Closing the rear of a drive housing takes an earthed, hose-proof plate that a fitter can remove to reach the control board, 6,000 a year. Its neighbour's joint face, seen from behind, is 158.5 mm high and 95 to 98 wide with trimmed lower corners and a low ridge on top, with M4 threads at ±40.5 from the middle at heights of 25, 103 and 145 from the lower edge. A foam gasket and six aluminium rings 7.9 across hold the plate 1.0 off that face, the rings being its earth path, and the board's sockets end 3.4 short of the joint.

A flat sheet could bow between screws about 80 apart and let the foam gap open. This plate is a shallow die-cast tray in A380, 7.5 deep with a 3 mm back, and its rim stiffens it along the whole gasket. Hollowing it 4.5 deep saves about 0.15 kg against a solid plate and keeps back and sides at 3 to 3.5 for casting. The bosses and the rim under the ridge, 7.5 thick, stay heavier and are where pores may form.

The outline matches the housing's, ridge included, and tapers by 1.5 degrees so it leaves the die. Six bosses in the rim carry clearance holes of 4.5.

The joint face is cast with 0.5 of stock and milled. That makes it flat for the gasket and bare under the rings, so earth passes through them. Paint goes on with that face masked. Two small notches in the ridge are shape only.

CAD program (build123d, mm):

```python
"""Rear plate."""

import math
from functools import cache
from build123d import *

SHAFT_HEIGHT = 48
DRAFT = 0.6
STOCK = 0.5  # left on cast faces that are machined
CAST_R = 0.8  # at the floors of cored rooms
CLEAR = {3: 3.4, 4: 4.5, 5: 5.5}  # clearance holes
TAP_DRILL = {3: 2.5, 4: 3.3, 5: 4.2, 6: 5.0, 12: 10.5, 16: 14.5}
HALF = SHAFT_HEIGHT
WALL, COVER_WALL = 3.5, 3
GAP = 1
SKIRT_Z = 79
HOUSING_END = 291
PLATE_END = 299.5
LEG_FOOT = [(38, 0), (43, 2.5), (47.6, 17)]  # the trimmed lower corner
SHOULDER_TOP, RIDGE_HALF, RIDGE_TOP = 155.1, 24, 158.5
PLATE_SCREWS = [(side * 40.5, z) for z in (25, 103, 145) for side in (-1, 1)]
BOSS_R = 4
WINDOW_TOP = 147
MARK_X, MARK_W, MARK_L, MARK_DEPTH = 8, 8, 5, 1  # the two notches in the rear plate's ridge


def slope(angle):
    return math.tan(math.radians(angle))


Z = Vector(0, 0, 1)


def drafted(sketch, start, end, angle=DRAFT, plane=Plane.XY, tip_r=0):
    """The sketch at start, drawn to end along the plane's normal and narrowing by the draft angle; tip_r rounds its far edges."""
    solids = []
    for face in sketch.faces():
        solid = Solid.extrude_taper(face if face.normal_at().Z > 0 else -face, (0, 0, abs(end - start)), angle)
        if tip_r:
            solid = solid.fillet(tip_r, solid.faces().sort_by(Axis.Z)[-1].edges())
        solids.append((solid if end > start else solid.mirror(Plane.XY)).moved(plane.location * Pos(0, 0, start)))
    return solids


def drilled(holes):
    """What drill and tap take out; a thread is plain at its major diameter."""
    cuts = []
    for mouth, way, d, depth, tapped in holes:
        r = (TAP_DRILL[d] if tapped else d) / 2
        thread = [(d / 2, -1), (d / 2, tapped), (r, tapped)] if tapped else [(r, -1)]
        cuts.append(turned([(0, -1), *thread, (r, depth), (0, depth + r * slope(31))]).moved(Plane(origin=mouth, z_dir=way).location))
    return cuts


def turned(profile):
    """A solid of revolution about Z from its (radius, z) corners."""
    return Solid.revolve(Face(Wire.make_polygon([(r, 0, z) for r, z in profile])), 360, Axis.Z)


def block(x0, x1, y0, y1, z0, z1):
    return Solid.make_box(x1 - x0, y1 - y0, z1 - z0, Plane(origin=(x0, y0, z0)))


@cache
def rear_outline(inset=0.0, top=None, boss_r=0):
    """The housing's joint face seen from behind: with its ridge, or cut level at top."""
    half = lambda z: HALF + (z - SKIRT_Z) * slope(DRAFT)
    right = [*LEG_FOOT[:2], (half(LEG_FOOT[2][1]), LEG_FOOT[2][1]), (half(SHOULDER_TOP), SHOULDER_TOP)]
    with BuildSketch() as outline:
        Polygon(*right, *[(-x, z) for x, z in right[::-1]], align=None)
        if top is None:
            with Locations((0, SHOULDER_TOP)):
                Trapezoid(2 * RIDGE_HALF + 0.6, RIDGE_TOP - SHOULDER_TOP, 85, align=(Align.CENTER, Align.MIN))
        if inset:
            offset(amount=-inset, kind=Kind.INTERSECTION)
        if top is not None:
            with Locations((0, top)):
                Rectangle(120, 30, align=(Align.CENTER, Align.MIN), mode=Mode.SUBTRACT)
        if boss_r:
            for x, z in PLATE_SCREWS:
                corner = 10 if z > WINDOW_TOP - boss_r else 0
                with Locations((x + math.copysign(5, x), z + corner / 2)):
                    RectangleRounded(2 * boss_r + 10, 2 * boss_r + corner, boss_r - 0.2, mode=Mode.SUBTRACT)
    return outline.sketch


PLATE_Y = HOUSING_END + GAP
PLATE_HOLES = [((x, z, 0), Z, CLEAR[4], PLATE_END - PLATE_Y + 1, 0) for x, z in PLATE_SCREWS]


@cache
def plate_casting():
    depth = PLATE_END - PLATE_Y
    with BuildPart() as plate:
        add(drafted(rear_outline(), -STOCK, depth, 1.5))
        add(drafted(rear_outline(WALL, WINDOW_TOP + 4, BOSS_R + 0.5), -STOCK, depth - COVER_WALL, 3, tip_r=CAST_R), mode=Mode.SUBTRACT)
        with BuildSketch(mode=Mode.PRIVATE) as marks:
            with Locations((-MARK_X, RIDGE_TOP - MARK_DEPTH + 2), (MARK_X, RIDGE_TOP - MARK_DEPTH + 2)):
                Rectangle(MARK_W, 4)
        add(drafted(marks.sketch, depth, depth - MARK_L, 1.5), mode=Mode.SUBTRACT)
    return plate.part


with BuildPart() as plate:
    add(plate_casting())
    add(block(-60, 60, -10, 200, -2, 0), mode=Mode.SUBTRACT)
    add(drilled(PLATE_HOLES), mode=Mode.SUBTRACT)

result = plate.part
```
